This is the upper shell of a removable pump cassette; 1,000 a year, 30 autoclave cycles at 121 °C. Datum: the rotor's axis, midway between the pump's side plates; x away from it, y back, z up.

- Plates: 90 apart, with slots 4 high and 6 deep, centred on z = 11.85 and ending at x = 27. A ball stands 1 mm into the rear slot at x = 33.5.
- Eight 2.3 mm tubes at y = ±7, 15, 23, 31, z = 11.85, each pulling toward the rotor with up to 3.3 N.
- Each tube's slider, 8 long, 7.6 wide, top at z = 15.25, moves ±6 about x = 38 and must be visible. An M4 x 50 screw at z = 7 draws it; its 7 mm head seats at x = 75.
- Inlets leave frontward, x 52 to 70.2.
- Window: 19.8 x 78.2 x 0.5, above the sliders.
- Lid: at z = 3, 2.2 mm screws at (30, ±41.6), (68, 41.6).
- Two 0.8 mm wires at y = ±41.4.

The shell must hold eight stretched tubes and keep its shape through the autoclave, so it is moulded in glass-filled polypropylene with 1.5 mm walls. It opens downward, so sliders, screws and tubes drop in before the lid closes.

Two ears, 3.8 mm thick, slide in the pump's 4 mm slots. They stand at the tubes' height, so the pull doesn't tip the shell. Their 30° lead-ins push the ball aside, and a notch in the rear ear marks the seat.

A cross rib takes the screw heads. For each 8 mm of rib, 3.3 N acts 9 mm below the roof: 3.3 x 9 / (8 x 1.5² / 6) = 10 MPa. Notches from the rim admit tubes, screws, wires and hex key without side cores.

Two bars under the roof stop the sliders at x = 28 and 48 and locate the window between them. Eight slots through the roof, 18 mm long, show the sliders. Only three lid bosses fit, because the inlets leave through the fourth corner.

The model, in CadQuery:

```python
"""Upper housing."""

from math import radians, tan
import cadquery as cq

DRAFT = 1
SHUT_OFF = 3.5  # the lean of edges that a mould's parting climbs
NEEDLE_D = 2
NEEDLE_R = 11
BORE = 1.3
TUBE_D = 2.3
CHANNELS = sorted(side * (7 + 8 * k) for side in (-1, 1) for k in range(4))  # four tubes in each bay of the rotor
WRAP_R = NEEDLE_R + NEEDLE_D / 2 + TUBE_D / 2 - BORE  # height of the tubes' axes: a round tube's outside is here level with that of one pinched flat on the rotor's needles
CASE_Y, CASE_WALL, EAR_T = 44.7, 1.5, 3.8
UPPER = (24, 81, 3, 17.5)
UPPER_EAR = 27
EAR_L = 13
EAR_Y = 50.7
SLIDER_X = 34
SLIDER_L = 8
ADJUST_X = 75
ADJUST_Z = 7
ADJUST = 6
SLIDER_END = SLIDER_X + SLIDER_L
SIGHT_X = SLIDER_X + SLIDER_L / 2
LANES = [52 + 2.6 * k for k in range(8)]  # one row of inlets
UPPER_SCREWS = [(30, -41.6), (30, 41.6), (68, 41.6)]
LIMIT_WIRES = (-41.4, 41.4)

left, right, rim, top = UPPER


def rounded_rect(length, width, r):
    return cq.Sketch().rect(length, width).vertices().fillet(r)


def case_room(x0, x1, rim, floor):
    """A housing's hollow on one side of its rib, rounded with half the wall."""
    return (
        cq.Workplane("XY", origin=((x0 + x1) / 2, 0, rim))
        .placeSketch(rounded_rect(x1 - x0, 2 * (CASE_Y - CASE_WALL), 1.1))
        .extrude(floor - rim, taper=0.6)
        .faces(">Z")
        .edges()
        .fillet(CASE_WALL / 2)
    )


def notches(x, places, width, bottom, length=4):
    """The rooms of flared notches across walls that run along y, from the rim up to a round end."""
    flare = (bottom - rim + 1) * tan(radians(SHUT_OFF))
    profile = (
        cq.Sketch()
        .polygon([
            (-width / 2 - flare, rim - 1),
            (width / 2 + flare, rim - 1),
            (width / 2, bottom),
            (-width / 2, bottom),
            (-width / 2 - flare, rim - 1),
        ])
        .vertices(">Y")
        .fillet(width / 2 - 0.1)
    )
    return (
        cq.Workplane("YZ", origin=(x - length / 2, 0, 0))
        .pushPoints([(y, 0) for y in places])
        .placeSketch(profile)
        .extrude(length)
    )


def cassette_case(ear, ear_z, screws, rib_x):
    """An open box with two ears for the pump's slots, a cross rib, and bosses for the lid."""
    case = (
        cq.Workplane("XY", origin=((left + right) / 2, 0, rim))
        .placeSketch(rounded_rect(right - left, 2 * CASE_Y, 2.5))
        .extrude(top - rim, taper=0.6)
    )
    for x0, x1 in ((left + CASE_WALL, rib_x - CASE_WALL), (rib_x, right - CASE_WALL)):
        case = case.cut(case_room(x0, x1, rim, top - CASE_WALL))
    for side in (-1, 1):
        case = case.union(
            cq.Workplane("XZ", origin=(ear + EAR_L / 2, side * (CASE_Y - 1), ear_z))
            .slot2D(EAR_L, EAR_T)
            .extrude(-side * (EAR_Y - CASE_Y + 1))
        )
    for x, side, depth in ((ear, -1, 1.2), (ear, 1, 1.2), (ear + EAR_L / 2, 1, 0.95)):  # lead-ins, and the notch for the ball catch, all at 30 degrees
        run = depth / tan(radians(30))
        case = case.cut(
            cq.Workplane("XY", origin=(0, 0, ear_z - 2))
            .polyline([(x - run, side * EAR_Y), (x, side * (EAR_Y - depth)), (x + run, side * EAR_Y)])
            .close()
            .extrude(4)
        )
    plan = cq.Workplane("XY", origin=(0, 0, rim)).pushPoints(screws)
    case = case.union(plan.circle(4.5 / 2).extrude(top - 1 - rim, taper=-0.5))
    return case.cut(
        cq.Workplane("XY", origin=(0, 0, rim)).pushPoints(screws).circle(1.8 / 2).extrude(7.2)
    )


def sight_slots():
    return (
        cq.Workplane("XY", origin=(SIGHT_X, 0, top - CASE_WALL))
        .pushPoints([(0, y) for y in CHANNELS])
        .placeSketch(rounded_rect(18, 2.4, 1))
        .extrude(CASE_WALL, taper=-DRAFT)
    )


def upper_notches():
    inlets = (
        cq.Sketch()
        .polygon([
            (LANES[0] - 2.1, rim - 1),
            (LANES[-1] + 2.1, rim - 1),
            (LANES[-1] + 1.4, WRAP_R + 1.35),
            (LANES[0] - 1.4, WRAP_R + 1.35),
            (LANES[0] - 2.1, rim - 1),
        ])
        .vertices(">Y")
        .fillet(1)
    )
    return (
        notches(left + 1, CHANNELS, 2.7, WRAP_R + 1.35)
        .union(notches(left + 1, LIMIT_WIRES, 1, 5.5))
        .union(notches(left + 1, CHANNELS, 4.2, ADJUST_Z + 2.1))
        .union(notches(ADJUST_X - 0.6, CHANNELS, 4.2, ADJUST_Z + 2.1))
        .union(notches(right - 1, CHANNELS, 5, ADJUST_Z + 2.5))  # for the hex key, with no cover over them
        .union(cq.Workplane("XZ", origin=(0, 2 - CASE_Y, 0)).placeSketch(inlets).extrude(3))
    )


housing = cassette_case(UPPER_EAR, WRAP_R, UPPER_SCREWS, ADJUST_X - 0.05)
for x in (SLIDER_X - ADJUST - 1.2, SLIDER_END + ADJUST):  # the sliders' stops; the sight window lies between them
    housing = housing.union(
        cq.Workplane("XY", origin=(x, 0, top - 4)).box(1.2, 72, 3, centered=(False, True, False))
    )
housing = housing.cut(upper_notches()).cut(sight_slots())

result = housing
```
